A laboratory vacuum oven dries powders on eight sliding shelves, which take their heat from the chamber's side walls.
- Carry a tray of 250 × 250 mm, 25 mm high, with 10 kg spread over the shelf, at up to 250 °C.
- Rest on two level flanges, one along each side wall. They are 1 mm thick and 282 mm deep, and their edges are 273 mm apart.
- Draw heat from these flanges and spread it under the tray.
- Slide out to the front by hand. Side guides just above the flanges leave 295.6 mm at the narrowest.
- Fit a chamber 305 mm deep. The shelves repeat every 30 mm in height, and the operator looks in between them from the front.
- Stand water and alcohol vapour, shed nothing and wipe clean.
- 16,000 a year.

The shelf must carry 10 kg across a gap of 273 mm and still conduct heat well, so it is a shallow pan of 5052 aluminium, 1.2 mm thick. At 16,000 a year a progressive die pays; it notches the blank and folds two edges, and a brake folds the other two.

Flat sheet would sag: 5 × 98 × 273³ / (384 × 70,000 × 41) = 9 mm. Walls 14 mm high raise the second moment from 41 to about 1,840 mm⁴. The moment is 98 N × 273 mm / 8 = 3.3 N m, and on a section modulus of 144 mm³ that makes 23 MPa. Creep at full heat is still to be tested.

The floor is plain, so it lies flat on the flanges, over 6.8 mm on each side, and takes their heat by contact. At 292 mm wide it has 1.8 mm of play a side. The walls leave 16 mm open to the next shelf for the view. The metal stays bare, so no coating can flake into the load.

CAD program (build123d, mm):

```python
"""Shelf. A pan, open upward; its floor lies flat on the runners and takes their heat."""

from build123d import *

BEND_R = 1.5
SHELF_W, SHELF_D, SHELF_H, SHELF_T = 292, 286, 14, 1.2


def strip(path, t, r=BEND_R):
    """Section of bent sheet: path is one face, with the metal on its left."""
    points = [Vector(p) for p in path]
    lefts = [Vector(0, 0, 1).cross(b - a).normalized() for a, b in zip(points, points[1:])]
    pairs = list(zip([lefts[0], *lefts], [*lefts, lefts[-1]]))
    others = [p + (a + b) * (t / (1 + a.dot(b))) for p, (a, b) in zip(points, pairs)]
    with BuildSketch() as section:
        Polygon(*points, *others[::-1], align=None)
        for p, q, (a, b) in list(zip(points, others, pairs))[1:-1]:
            outer, inner = (p, q) if a.cross(b).Z > 0 else (q, p)
            fillet(section.vertices().sort_by_distance(inner)[0], r)
            fillet(section.vertices().sort_by_distance(outer)[0], r + t)
    return section.sketch


length = SHELF_W
width = SHELF_D
height = SHELF_H
t = SHELF_T
lip = 0

fold = t + BEND_R
with BuildPart() as tray:
    for plane, a, b, back in ((Plane.XZ, length / 2, width / 2, lip), (Plane.YZ, width / 2, length / 2, 0)):
        path = [(-a, height), (-a, 0), (a, 0), (a, height)]
        if back:
            path = [(back - a, height), *path, (a - back, height)]
        extrude(plane * strip(path, t), amount=b - fold, both=True)  # the bends end at a relief in each corner
        with BuildSketch(plane):
            with Locations((a - t / 2, fold), (t / 2 - a, fold)):
                Rectangle(t, height - fold * (2 if back else 1), align=(Align.CENTER, Align.MIN))
        extrude(amount=b - t - 0.15, both=True)

result = tray.part
```
